- Middle of a sealed servo housing. It holds the motor, sheds its 2.25 W and keeps two covers 24 mm apart.
- Datum: lower end face, centre of outline. Cover rims are 40.6 x 20.7 mm, corners 2 mm.
- Motor: 17.0 mm diameter, axis at x = 10, from z = 0 to 21.
- Gear deck: 38.0 x 18.1 mm, corners 1.1 mm, sunk in the top 3 mm.
- Lower cover's lip: 37.85 x 17.95 mm, 1.3 mm high.
- Each joint has a ring of 0.8 mm cord, centred 0.75 mm inside the outline.
- M1.6 screws enter both ends at (-3, ±8.2), tips at z = 4.5 and 18.6. Four 1.6 mm screws pass at (±17.6, ±7.6).
- Circuit board: 18 mm wide from x = -14 to -7.4, upper face seated at z = 9.5.
- Cable grommet: end wall at negative x, 1.7 mm thick, opening 7.0 x 3.4 mm centred at z = 4.
- Immersion in water; 20,000 a year.

The motor's heat asks for metal, and nearly everything inside runs straight from end to end. That suits an extrusion in 6063-T6, sawn to 24 mm, with milling only where the section changes.

The die gives the board room, the ways of the long screws and a 16.5 mm motor core. The core is bored to 17.1 mm, which leaves 0.05 mm all round for a retaining compound. The seat opens into the screw channel behind it, so it grips the motor over about 260 degrees.

Both ends get a 38.1 x 18.2 mm register, 3 mm deep for the deck and 1.3 mm for the lip. Round each runs a rebate 0.62 mm deep, which squeezes the cord by 22 percent.

The board room is 17 mm wide. Milling it to 18.2 mm up to z = 9.5 leaves a 0.6 mm ledge on each side for the board. The upper M1.6 screws get 2.4 mm of thread, 1.5 diameters. The outside is anodised.

The model, in build123d:

```python
"""Middle case."""

from typing import NamedTuple
from build123d import *

CASE_L, CASE_W, CASE_R = 40.6, 20.7, 2.0
BOTTOM_H = 3.0  # thickness of the lower cover; every Z_ is a height from its outside, 3 mm below this part's origin
MIDDLE_H = 24.0
POCKET_L, POCKET_W, POCKET_R = 38.1, 18.2, 1.1  # register that all four case pieces share
LIP_H = 1.3
SCREW_D = 1.6
SCREW_PITCH = 0.35
SIDE_X, SIDE_Y = -3.0, 8.2
CORNER_X, CORNER_Y = 17.6, 7.6
SIDE_SCREWS = [(SIDE_X, side * SIDE_Y) for side in (1, -1)]
CORNER_SCREWS = [(end * CORNER_X, side * CORNER_Y) for end in (-1, 1) for side in (1, -1)]
TAP_DEPTH, TAP_DRILL_DEPTH = 3.9, 4.9
CASE_GROOVE = 0.62
CASE_LIP = 0.35
ROOM_L, ROOM_W, ROOM_END, ROOM_FILLET = 37.2, 17.0, 3.0, 0.6  # board room of the extrusion
KEYHOLE_D, CHANNEL_L = 2.8, 3.0  # ways of the long screws, and the channel behind the motor
MOTOR_CORE_D, MOTOR_SEAT_D, MOTOR_RING_D = 16.5, 17.1, 19.4  # as extruded, as bored, outside
SIDE_BOSS_D = 3.4
DECK_DEPTH = 3.0
Z_LEDGE, LEDGE_X, LEDGE_L, LEDGE_R = 12.5, -10.7, 11.0, 2.1  # the board's seat
Z_LEAD, SLOT_W, SLOT_H = 7.0, 7.0, 3.4  # cable exit


class Teeth(NamedTuple):
    """A spur gear of 20 degrees."""

    module: float
    count: int
    shift: float
    backlash: float  # taken off each tooth

    @property
    def tip_d(self):
        return self.module * (self.count + 2 + 2 * self.shift)

    @property
    def root_d(self):
        return self.module * (self.count - 2.5 + 2 * self.shift)


def centres(pinion, wheel):
    return pinion.module * (pinion.count + wheel.count) / 2


BACKLASH = 0.01
FAST_BACKLASH = 0.04
MOTOR_PINION, FIRST_WHEEL = Teeth(0.3, 13, 0.5, BACKLASH), Teeth(0.3, 47, -0.5, FAST_BACKLASH)  # the motor's stage of the gear train
THIRD_PINION, OUTPUT_WHEEL = Teeth(0.4, 13, 0.3, BACKLASH), Teeth(0.4, 42, -0.3, BACKLASH)
X_OUTPUT = -10.0
X_CENTRE = X_OUTPUT + centres(THIRD_PINION, OUTPUT_WHEEL)
X_MOTOR = X_CENTRE + centres(MOTOR_PINION, FIRST_WHEEL)  # the motor's axis, set by the gears' centre distances


def middle_section():
    """The extrusion: a board room, and a round motor seat that opens into the screw channel behind it."""
    with BuildSketch() as voids:
        with Locations((ROOM_END, 0)):
            Rectangle(ROOM_END + ROOM_L / 2, ROOM_W, align=(Align.MAX, Align.CENTER))
        with Locations((X_MOTOR, 0)):
            Circle(MOTOR_RING_D / 2, mode=Mode.SUBTRACT)
            Circle(MOTOR_CORE_D / 2)
        with Locations(SIDE_SCREWS):
            Circle(SIDE_BOSS_D / 2, mode=Mode.SUBTRACT)
        with Locations((ROOM_L / 2, 0)):
            Rectangle(CHANNEL_L, ROOM_W, align=(Align.MAX, Align.CENTER))
        with Locations(CORNER_SCREWS):
            Circle(KEYHOLE_D / 2)
        fillet(voids.vertices().filter_by(lambda corner: X_OUTPUT < corner.X < CORNER_X - KEYHOLE_D / 2 and abs(corner.Y) > 1), ROOM_FILLET)
    with BuildSketch() as section:
        RectangleRounded(CASE_L, CASE_W, CASE_R)
        add(voids.sketch, mode=Mode.SUBTRACT)
    return section.sketch


with BuildPart() as case:
    extrude(middle_section(), amount=MIDDLE_H)
    with Locations((X_MOTOR, 0, 0)):
        Hole(MOTOR_SEAT_D / 2)
    for end, depth in ((Plane.XY, LIP_H), (Plane((0, 0, MIDDLE_H), x_dir=(1, 0, 0), z_dir=(0, 0, -1)), DECK_DEPTH)):
        with BuildSketch(end):  # rebate for the case seal
            RectangleRounded(CASE_L - 2 * CASE_LIP, CASE_W - 2 * CASE_LIP, CASE_R - CASE_LIP)
        extrude(amount=CASE_GROOVE, mode=Mode.SUBTRACT)
        with BuildSketch(end):  # register
            RectangleRounded(POCKET_L, POCKET_W, POCKET_R)
        extrude(amount=depth, mode=Mode.SUBTRACT)
        for diameter, length in ((SCREW_D, TAP_DEPTH), (SCREW_D - SCREW_PITCH, TAP_DRILL_DEPTH)):
            with BuildSketch(end):  # M1.6
                with Locations(SIDE_SCREWS):
                    Circle(diameter / 2)
            extrude(amount=depth + length, mode=Mode.SUBTRACT)
    with BuildSketch():  # ledges for the board
        with Locations((LEDGE_X, 0)):
            RectangleRounded(LEDGE_L, POCKET_W, LEDGE_R)
    extrude(amount=Z_LEDGE - BOTTOM_H, mode=Mode.SUBTRACT)
    with BuildSketch(Plane.YZ.offset(-CASE_L / 2)):  # cable exit
        with Locations((0, Z_LEAD - BOTTOM_H)):
            SlotOverall(SLOT_W, SLOT_H)
    extrude(amount=CHANNEL_L, mode=Mode.SUBTRACT)

result = case.part
```
